- The finger button over a small switch in the roof of a camera head. It also serves as the stop, so it must never stick.
- Heights are from the top of the switch's plunger, on which the button rests. The plunger is 3 mm across, needs 1.6 N and travels 0.25 mm.
- The roof's underside is at 1.1 mm and its outer face at 3.4. A raised ring round the hole ends at 4.8.
- The hole is 7.3 mm across at the underside and widens outward.
- The button is put in from below and must not fall out, even with the head upside down.
- It must not be pressed by a bag or a flat hand.
- Outdoors in dry weather; 1,500 a year.

Acetal slides on the plastic roof without grease and hardly swells in damp air, so the button stays free. At 1,500 a year it is simply turned from black rod, crown outward, with no mould to pay for.

The barrel is 6.8 mm across, which leaves 0.25 mm all round at the narrowest part of the hole. A 9 mm flange below is wider than the hole by 0.85 mm on each side, and keeps the button in.

The flange is 0.8 mm thick under a 1.1 mm gap. The 0.3 mm left over means that no tolerance can hold the switch down.

At 4.4 mm high, the crown ends 0.4 mm below the ring. A fingertip reaches it, but a flat surface rests on the ring. The crown's edge has a 0.5 mm chamfer.

CAD program (build123d, mm):

```python
"""Power button."""

from build123d import *

BUTTON_D = 6.8
BUTTON_H = 4.4
BUTTON_FLANGE = (9, 0.8)


def outline(corners, plane=Plane.XY):
    """A face through corners (u, v) or (u, v, corner radius)."""
    with BuildSketch(plane, mode=Mode.PRIVATE) as sketch:
        with BuildLine():
            Polyline([c[:2] for c in corners], close=True)
        make_face()
        for c in corners:
            if len(c) > 2 and c[2]:
                fillet(sketch.vertices().sort_by_distance((c[0], c[1], 0))[0], c[2])
    return sketch.sketch.face()


def turned(corners):
    """The half section (radius, z), revolved about z."""
    return Solid.revolve(outline(corners, Plane.XZ), 360, Axis.Z)


POWER_BUTTON = [(BUTTON_FLANGE[0] / 2, 0), (BUTTON_FLANGE[0] / 2, BUTTON_FLANGE[1]), (BUTTON_D / 2, BUTTON_FLANGE[1]), (BUTTON_D / 2, BUTTON_H - 0.5), (BUTTON_D / 2 - 0.5, BUTTON_H)]

with BuildPart() as button:
    add(turned([(0, 0), *POWER_BUTTON, (0, BUTTON_H)]))

result = button.part
```
